This node joins two frame beams and a rotor arm of a spraying drone. From the point O where their axes meet, the beams run to -x and -y. Both are boxes 20 wide, 35 high and 2 mm thick; they end 30 mm from O, with 5.5 mm holes above and below at 53 mm (x) and 44 mm (y). The arm, a 28.6 mm tube with a 2.1 mm wall, starts 4 mm behind O and leaves at 47.5° from +x towards +y, rising 2°; in its underside, 8 mm out from O, it has a 5.2 mm hole for a locating screw. A rotor lifts its far end with 200 N, 625 mm from O. Depots must be able to exchange the arm with hand tools. A 14 mm plug and a 6 mm hose pass through side by side into the frame. A handle is screwed on with M5 at (-22, 28), 25 mm above O; an 8.3 mm locating pin, 7 mm long, enters from below at (11, -21), 21 mm under O. It is hosed down daily, and 20,000 are needed a year.

The arm brings 200 N × 575 mm = 115 N m to the mouth of its socket, and that moment has to reach both beams. At 20,000 a year a die casting in A380 can put metal just there. Spigots of 15.8 × 30.8 mm fill the beams with at least 0.1 mm a side for glue, and take M5 screws from above and below. Ribs 4 mm thick carry on from the spigots' walls to the socket; the pockets between them keep a 3 mm web.

The socket grips 54 mm of tube. Its core runs level in the die, and boring adds the 2° rise. For exchange, a slit 2.6 mm wide underneath lets one M5 pinch screw close the socket. The slit ends in a 5 mm round hole inside the node's wall, since a slit in the free collar alone would hardly close. A second M5 screw locates the tube near its inner end, where bending is small. Behind the tube a 22 mm passage clears plug and hose.

Daily hosing fills the upper pockets, which the web closes below: without a way out, water and spray residue would stand in them up to 23.5 mm deep. Three of them have a 5 mm drain, cast through the web. Beneath the fourth lies the pin's boss, so its 5 mm drain is drilled through the outer wall, and reaches 0.5 mm below the pocket's floor. The one over the passage has no way out for a drain, since the beams' ends cover its two low corners; it is filled to the tops of its ribs, 17 mm above O, so that it sheds its water into the pockets beside it. The filling makes the metal there about 10 mm thick at most; shrinkage pores may form inside, but no cut opens them.

CAD program (CadQuery, mm):

```python
"""Corner A."""

from math import cos, radians, sin, tan
import cadquery as cq

ROOT_X = 130
ROOT_Y = 90
BEAM_W, BEAM_H, BEAM_WALL = 20, 35, 2
CORNER_REACH, CORNER_TOP, CORNER_BOTTOM = 30, 25, -21
CORNER_RIB_AT, CORNER_RIB_T, CORNER_RIB_H = 6, 4, 17  # in the pockets, in line with both walls of each spigot
HASP_X, CROSS_SCREW_Y = 77, 46
HANDLE_BOSS, CONE_BOSS = (-22, 28), (11, -21)  # on a corner
DRAIN_D, DRAINS, SIDE_DRAIN = 5, [(-21, 14), (-23.3, 0), (0.8, -23.6)], (20, -18, 3.5)  # through the web, and through the wall above the pin's boss
CAST_DRAFT = 1.5
CORE_DRAFT = 2
ARM_HEADING = 47.5
ARM_SWEEP = 2
TUBE_D, TUBE_WALL, TUBE_BORE, PASSAGE_D = 28.575, 2.1, 28.7, 22
ROOT_R, ROOT_SEAT, ROOT_MOUTH, ROOT_SCREW = 19, -4, 50, 8  # the locating screw stands where the tube is hardly bent
PINCH_X, PINCH_Z, PINCH_HALF, PINCH_L, PINCH_SLIT = 42, -19, 12.5, 14, 2.6
RELIEF_X, RELIEF_D = 18, 5  # the slit runs on through the corner's wall to a round end, so that the socket can close
SCREW_SEAT = TUBE_D / 2 - TUBE_WALL + 10  # from here an M5x10 ends flush with the tube's bore
Z = cq.Vector(0, 0, 1)
PITCH = {5: 0.8}


def rectangle(x0, x1, y0, y1, r=0):
    return [(x0, y0, r), (x1, y0, r), (x1, y1, r), (x0, y1, r)]


def arcs(corners):
    """Start, middle and end of the arc at each corner (x, y) or (x, y, radius), counterclockwise."""
    points = [cq.Vector(c[0], c[1]) for c in corners]
    rounds = []
    for k, p in enumerate(points):
        r = corners[k][2] if len(corners[k]) > 2 else 0
        before = (p - points[k - 1]).normalized()
        after = (points[(k + 1) % len(points)] - p).normalized()
        half = before.getAngle(after) / 2
        rounds.append((p - before * (r * tan(half)), p + (after - before).normalized() * (r / cos(half) - r), p + after * (r * tan(half))))
    return rounds


def outline(corners):
    rounds = arcs(corners)
    last = rounds[0][2]
    sketch = cq.Workplane("XY").moveTo(last.x, last.y)
    for start, middle, end in rounds[1:] + rounds[:1]:
        if (start - last).Length > 1e-5:
            sketch = sketch.lineTo(start.x, start.y)
        if (end - start).Length > 1e-5:
            sketch = sketch.threePointArc((middle.x, middle.y), (end.x, end.y))
        last = end
    return sketch.close()


def pad(corners, z0, z1, draft=0, inset=0):
    """An outline at z0, extruded to z1; it narrows by the draft."""
    sketch = outline(corners)
    if inset:
        sketch = sketch.offset2D(-inset)
    part = sketch.extrude(abs(z1 - z0), taper=draft)
    if z1 < z0:
        part = part.mirror("XY")
    return part.translate((0, 0, z0))


def slab(corners, half, draft=CAST_DRAFT):
    """A pad to both sides of the parting plane."""
    return pad(corners, 0, half, draft).union(pad(corners, 0, -half, draft))


def turned(part, angle):
    return part.rotate((0, 0, 0), (0, 0, 1), angle)


def spun(profile, at, along):
    """A profile (radius, height) revolved about an axis."""
    part = cq.Workplane("XZ").polyline(profile).close().revolve(360, (0, 0), (0, 1))
    return cq.Workplane(obj=part.val().moved(cq.Location(cq.Plane(at, normal=along))))


def peg(at, along, length, d, draft=0):
    """A round boss or core of diameter d at its root."""
    return spun([(0, 0), (d / 2, 0), (d / 2 - length * tan(radians(draft)), length), (0, length)], at, along)


def hole(at, along, d, depth):
    """A drilled hole; depth is that of the full diameter."""
    r = d / 2
    return spun([(0, 0), (r, 0), (r, depth), (0, depth + 0.6 * r)], at, along)


def tapped(at, along, size, tap_depth):
    r, depth = (size - PITCH[size]) / 2, tap_depth + 3 * PITCH[size]
    return spun([(0, 0), (size / 2, 0), (size / 2, tap_depth), (r, tap_depth), (r, depth), (0, depth + 0.6 * r)], at, along)


def heading(angle, rise=0):
    return cq.Vector(cos(radians(angle)) * cos(radians(rise)), sin(radians(angle)) * cos(radians(rise)), sin(radians(rise)))


def socket_core(mouth, inward, seat, through, passage=PASSAGE_D, stock=0.45):
    """The cored hole for an arm tube, with stock for boring, and the cable passage behind it."""
    r, lean = TUBE_BORE / 2 - stock, tan(radians(1.2))
    return spun([(0, 0), (r, 0), (r - seat * lean, seat - 0.4), (passage / 2 + 0.5, seat - 0.4), (passage / 2 + 0.5 - (through - seat) * lean, through),
                 (0, through)], mouth, inward)


def socket_bore(mouth, inward, seat):
    r = TUBE_BORE / 2
    return spun([(0, -1), (r + 1.5, -1), (r, 0.5), (r, seat), (0, seat)], mouth, inward)


ARM_AXIS, ARM_LEVEL = heading(ARM_HEADING, ARM_SWEEP), heading(ARM_HEADING)
SPIGOT_R, SPIGOT_HALF = BEAM_W / 2 - BEAM_WALL - 0.1, BEAM_H / 2 - BEAM_WALL - 0.1
SPIGOTS = [(HASP_X - ROOT_X, 0), (0, CROSS_SCREW_Y - ROOT_Y)]
ROOT_CORE = socket_core(ARM_LEVEL * ROOT_MOUTH + Z * 1.15, -ARM_LEVEL, ROOT_MOUTH - ROOT_SEAT - 0.5, ROOT_MOUTH + 33, stock=0.75)
ROOT_SCREW_AT = ARM_LEVEL * (ROOT_SCREW + 0.45) - Z * (SCREW_SEAT - 0.2)
PINCH_AT, PINCH_WAY = ARM_LEVEL * PINCH_X + Z * PINCH_Z, heading(ARM_HEADING + 90)
PINCH_CORE = peg(PINCH_AT + PINCH_WAY * (PINCH_HALF + 1), -PINCH_WAY, 2 * PINCH_HALF + 2, 4, 1)
CORNER_GATE = cq.Vector(*SPIGOTS[0]) + PINCH_WAY * (SPIGOT_R + 0.1)  # the middle of the gate's trimmed face


def corner_holes():
    return [tapped((*HANDLE_BOSS, CORNER_TOP), -Z, 5, 14), tapped(ROOT_SCREW_AT, Z, 5, 11),
            hole(PINCH_AT + PINCH_WAY * PINCH_HALF, -PINCH_WAY, 5.5, PINCH_HALF - 0.8),
            tapped(PINCH_AT - PINCH_WAY, -PINCH_WAY, 5, PINCH_HALF + 1),
            hole(SIDE_DRAIN, (-1, 0, 0), DRAIN_D, 4.5),
            *[tapped((x, y, up * SPIGOT_HALF), Z * -up, 5, 13) for x, y in SPIGOTS for up in (1, -1)]]


def corner_casting():
    """A ribbed node with a spigot for each beam, and a slit socket that one screw, tightened to 2.5 N m, draws shut on the arm."""
    plan = [(-CORNER_REACH, -11), (-11, -CORNER_REACH), (20, -CORNER_REACH, 6), (20, 14, 8), (-2, 36, 8), (-CORNER_REACH, 36, 8)]
    part = (
        pad(plan, 0, CORNER_TOP, CAST_DRAFT)
        .union(pad(plan, 0, CORNER_BOTTOM, CAST_DRAFT))
        .cut(pad(plan, CORNER_TOP, 1.5, CAST_DRAFT, inset=3.2))
        .cut(pad(plan, CORNER_BOTTOM, -1.5, CAST_DRAFT, inset=3.2))
    )
    part = part.union(pad([(-29, 21), (-15, 21, 7), (-15, 35), (-29, 35, 7)], 0, CORNER_TOP, CAST_DRAFT))
    part = part.union(pad([(CONE_BOSS[0] - 7.5, -29), (19, -29, 5), (19, CONE_BOSS[1] + 7.5), (CONE_BOSS[0] - 7.5, CONE_BOSS[1] + 7.5, 7)],
                          0, CORNER_BOTTOM, CAST_DRAFT))
    part = part.union(spun([(0, -27.5), (13.6, -27.5), (14, -13), (ROOT_R, -7), (ROOT_R, ROOT_MOUTH - 1), (ROOT_R - 1, ROOT_MOUTH), (0, ROOT_MOUTH)],
                           (0, 0, 0), ARM_LEVEL))
    part = part.union(peg(ROOT_SCREW_AT + Z * 7, -Z, 7, 11, 3))
    lug = rectangle(PINCH_X - PINCH_L / 2, PINCH_X + PINCH_L / 2, -PINCH_HALF - 0.05, PINCH_HALF + 0.05, 2.5)
    part = part.union(turned(pad(lug, PINCH_Z + 8, PINCH_Z - 5.5, 0.6), ARM_HEADING))
    slit = rectangle(RELIEF_X, ROOT_MOUTH + 1.5, -PINCH_SLIT / 2, PINCH_SLIT / 2)
    part = part.cut(turned(pad(slit, PINCH_Z - 6, -10, CAST_DRAFT), ARM_HEADING))
    part = part.cut(peg(ARM_LEVEL * RELIEF_X + Z * CORNER_BOTTOM, Z, 11, RELIEF_D, CAST_DRAFT))
    for x, y in SPIGOTS:
        turn, end = 0 if x else 90, x + y
        spigot = [(1.5 - CORNER_REACH, -SPIGOT_R), (1.5 - CORNER_REACH, SPIGOT_R), (end - SPIGOT_R, SPIGOT_R, SPIGOT_R),
                  (end - SPIGOT_R, -SPIGOT_R, SPIGOT_R)]
        part = part.union(turned(slab(spigot, SPIGOT_HALF, 1), turn))
        for at in (-CORNER_RIB_AT, CORNER_RIB_AT):  # ribs lead the beam's bending moment on into the socket
            rib = rectangle(1.5 - CORNER_REACH, 0, at - CORNER_RIB_T / 2, at + CORNER_RIB_T / 2)
            part = part.union(turned(slab(rib, CORNER_RIB_H), turn))
        for up in (1, -1):
            pocket = rectangle(end + 5.5, -CORNER_REACH - 0.5, -2.5, 2.5, 1.5)
            part = part.cut(turned(pad(pocket, up * SPIGOT_HALF, up * 1.5, CORE_DRAFT), turn))
            part = part.cut(peg((x, y, up * SPIGOT_HALF), Z * -up, SPIGOT_HALF, 3.9, CAST_DRAFT))
    # The pocket over the passage can't drain, so it is filled to the tops of its ribs
    part = part.union(pad([(-28, -6), (-28, -11), (-11, -28), (-6, -28), (-6, -6)], 0, CORNER_RIB_H))
    part = part.union(cq.Workplane(cq.Plane(CORNER_GATE, PINCH_WAY, Z)).center(-0.6, 0).box(1.2, 4, 6))
    cores = [peg((*HANDLE_BOSS, CORNER_TOP), -Z, 13, 3.9, CAST_DRAFT), peg((*HANDLE_BOSS, -1.5), Z, 7, 8.5, CORE_DRAFT),
             peg((*CONE_BOSS, CORNER_BOTTOM), Z, 16, 8.6, CAST_DRAFT), peg(ROOT_SCREW_AT, Z, 8, 3.9, CAST_DRAFT),
             ROOT_CORE, PINCH_CORE, *[peg((x, y, -2), Z, 4, DRAIN_D, CAST_DRAFT) for x, y in DRAINS]]
    for core in cores:
        part = part.cut(core)
    return part


result = corner_casting().cut(socket_bore(ARM_AXIS * ROOT_MOUTH, -ARM_AXIS, ROOT_MOUTH - ROOT_SEAT))
for tool in corner_holes():
    result = result.cut(tool)
```
